Thin high-voltage wires run in fifteen lanes along a transformer's upper yoke clamp, in oil. A support is needed at four places to hold them apart and off the steel.

Measure x outward from the core's middle and z from the clamp's mid-height.

- The clamp is a steel channel opening outward: web face at x = 88, flange tips at 127.5, 91.6 mm clear between the flanges. A 4.8 mm tapping screw comes down through the top flange at x = 107.
- Wires, under 4 mm over their insulation, pass at x = 159 (z = 0 to 50 in tens), x = 171 (z = -35 to 15 in tens, and 70) and x = 192 (z = 0 and 40).
- The tank wall is at x = 225. The coils' tops are at z = -95.
- The wires carry up to 10 kV to earth. Hot oil, transport shocks.
- 600 a year.

Densified wood insulates, soaks up oil without harm and holds a screw, so one block can do the whole job. It is routed from 20 mm board.

A tongue 91.3 mm high fills the channel with 0.3 mm of play and reaches its web. The flanges then keep the block from tipping, and a single screw is enough. Its pilot hole is 3.7 mm, 20 mm deep, in the tongue's upper edge.

Outside the channel the block widens to 168 mm, from z = -84 to 84. This takes in the wire at z = 70 and stays 11 mm above the coils. It ends at x = 204, 21 mm short of the tank wall.

Fifteen 4 mm holes take the wires one by one. Holes 10 mm apart leave 6 mm of wood between them, and the nearest hole's edge is 29 mm from the flange tips. Corners are rounded to 6 mm.

The part in CadQuery (millimetres):

```python
"""Lead cleat. It is screwed into the upper clamp, whose middle is y = 0, and holds the HV leads apart and off the steel. The brief's x runs toward -x here, and its z toward +y."""

import cadquery as cq

INCH = 25.4
END_PLAY = 0.3
SKID_W = 4 * INCH
SKID_H = 1.75 * INCH
SKID_WALL = 5
CORE_STEPS = ((160, 57), (145, 88), (120, 120), (90, 144), (50, 162))  # strip width, stack: 205 cm2 in a 170 circle, 1.65 T at 7.2 V a turn
CLAMP_BOARD = 2
TIE_X = 107
CLAMP_X = CORE_STEPS[-1][1] / 2 + CLAMP_BOARD
LEAD_XS = (-159, -171, -192)
LEAD_LANE = 10
LEAD_HOLE = 4
LEAD_CLEAT_T = 20
PILOT_D, PILOT_DEPTH = 3.7, 20  # for tapping screws 4.8 in wood


def row(count, pitch, middle=0):
    return [middle + (k - (count - 1) / 2) * pitch for k in range(count)]


TAP_LANES = [(LEAD_XS[0], z) for z in row(6, LEAD_LANE, 25)] + [(LEAD_XS[1], z) for z in row(6, LEAD_LANE, -10)]
LINK_LANE, START_LANE, RETURN_LANE = (LEAD_XS[2], 0), (LEAD_XS[2], 40), (LEAD_XS[1], 70)
CLEAT_HOLES = [*TAP_LANES, LINK_LANE, START_LANE, RETURN_LANE]

web, mouth, z = -CLAMP_X - SKID_WALL, -CLAMP_X - SKID_H - 8, SKID_W / 2 - SKID_WALL
edge, top = LEAD_XS[2] - 12, 84
half = [(web, z), (mouth, z), (mouth, top), (edge, top)]
cleat = (
    cq.Workplane("XY")
    .polyline([*half, *[(x, END_PLAY - y) for x, y in half[::-1]]])
    .close()
    .extrude(LEAD_CLEAT_T / 2, both=True)
    .edges("|Z")
    .fillet(6)
    .faces(">Z")
    .workplane(origin=(0, 0, 0))
    .pushPoints(CLEAT_HOLES)
    .hole(LEAD_HOLE)
)
pilot = cq.Workplane("XZ", origin=(-TIE_X, z, 0)).circle(PILOT_D / 2).extrude(PILOT_DEPTH)

result = cleat.cut(pilot)
```
